At the bottom of each transformer coil the last two primary turns must be bound against bursting, and the very last one, which is lifted forward to carry a welded tap, must be lashed down. From the coil's underside and the leg's centre, the front surface to be bound lies at 204.3 mm over an end collar up to 10 mm high, at 214.3 mm over the lifted turn up to 31 mm, and at 206.8 mm over a board up to 52 mm; the rear lies at 204.3 mm over the whole height, the sides lie at 123.5 mm with 71 mm corners, and the tap covers the lifted turn from 17 to 52 mm left of centre. In a short circuit about 0.68 MPa acts outward on a half depth of 184 mm, and the band's share of height is 53 mm, so it may have to hold 6.6 kN; 1200 are needed a year, for a 220 °C insulation system.

The surface under this band steps out and in by up to 10 mm, which a stiff hoop could not follow. Glass banding tape, wound under tension before the winder lets go of the strip, lies down on every step and is then set by the varnish.

It is built up 1 mm thick and 52 mm high, so it ties the 10 mm collar and both 21 mm turns together. At the front it follows the three levels: collar, lifted turn and board.

A gap 41 mm long and 21 mm high leaves the 35 mm long tap free, with 4.5 mm beyond the end of its foot for the weld. The tape holds the lifted turn on both sides of it.

The gap is also the weakest place, with 52 - 21 = 31 mm of height left. If the turns themselves held nothing, 6600 / (31 × 1) = 213 MPa would act there. A short-circuit test has to prove the binding.

CAD program (CadQuery, mm):

```python
"""Finish band. Binds the lower collar and the last two turns, and lashes the lifted finish down on both sides of tap 1. z = 0 is the coil's underside."""

import cadquery as cq

LEG = 110
STACK = 152
WRAP_THICK = 0.5
WINDING_HEIGHT = 420
MARGIN = 10
TUBE_PLAY, TUBE_RADIUS = 1, 4
WEDGE_HEEL = 6
WEDGE_TIP = 1
PACKING = 3
DUCT = 10
LAYER_SHEET = 0.8
WELD_LAND = 9
PRIMARY_TURNS = 80
PRIMARY_LAYERS = 4
SIX_TURNS, SEVEN_TURNS, PRIMARY_BUILD = 9.2, 11.2, 15  # sections of the foil and half a primary, with the aramid between their layers
LAYER_TURNS = PRIMARY_TURNS // PRIMARY_LAYERS
TURN_PITCH = WINDING_HEIGHT / LAYER_TURNS
SHIELD_THICK = 0.3
SEAM_THICK = 0.5
BAND_THICK = 1
END_BAND_TURNS = 2
END_BAND = MARGIN + END_BAND_TURNS * TURN_PITCH
COIL_BUILD = (
    ("tube", PACKING + WEDGE_HEEL + WEDGE_TIP, TUBE_PLAY, 2.5),
    ("inner secondary", DUCT, 0, SIX_TURNS),
    ("secondary sheet", 0, 0, LAYER_SHEET),
    ("middle secondary", DUCT, 0, SIX_TURNS),
    ("middle sheet", 0, 0, LAYER_SHEET),
    ("outer secondary", DUCT, 0, SEVEN_TURNS),
    ("inner barrier", DUCT, 0, 1.5),
    ("shield", 0, 0, SHIELD_THICK),
    ("outer barrier", SEAM_THICK + SHIELD_THICK, 0, 1.5),
    ("inner primary", 0, 0, PRIMARY_BUILD - LAYER_SHEET),
    ("primary sheet", 0, 0, LAYER_SHEET),
    ("outer primary", DUCT, 0, PRIMARY_BUILD),
    ("band", 0, 0, BAND_THICK),
)
TAP_YS = (-20, 15, 50)
TAP_FOOT = 32
TAP_BOARD_THICK = 1.5
TAP_BOARD_LIFT = BAND_THICK + TAP_BOARD_THICK  # the board lies on the bands
TAP_LIFT = PRIMARY_BUILD / 2 + TAP_BOARD_LIFT  # a tapped turn leaves its layer and crosses the tap board


def coil_layers():
    x, y, radius, layers = STACK / 2 + WRAP_THICK, LEG / 2 + WRAP_THICK, TUBE_RADIUS - TUBE_PLAY, {}
    for name, duct, side, wall in COIL_BUILD:
        x, y, radius = x + duct, y + side, radius + side
        layers[name] = (x, y, radius, wall)  # inside half sizes and corner radius
        x, y, radius = x + wall, y + wall, radius + wall
    return layers


LAYER = coil_layers()
x, y, radius, wall = LAYER["outer primary"]
COIL_FACE = x + wall
TAP_FACE = COIL_FACE + TAP_LIFT

x, y, radius, wall = LAYER["band"]
last = MARGIN + TURN_PITCH


def envelope(skin):
    body = cq.Workplane("XY")
    for lift, bottom, top in ((0, 0, MARGIN), (TAP_LIFT, MARGIN - skin, last + skin), (TAP_BOARD_LIFT, last, END_BAND)):
        body = body.union(
            cq.Workplane("XY", origin=(lift / 2, 0, bottom))
            .rect(2 * (x + skin) + lift, 2 * (y + skin))
            .extrude(top - bottom)
            .edges("|Z")
            .fillet(radius + skin)
        )
    return body


# the laps pass over and under the tap in turn
window = cq.Workplane("XY", origin=(TAP_FACE, TAP_YS[0] - TAP_FOOT / 2, MARGIN + TURN_PITCH / 2)).box(
    wall, TAP_FOOT + WELD_LAND, TURN_PITCH, centered=(False, True, True)
)

result = envelope(wall).cut(envelope(0)).cut(window)
```
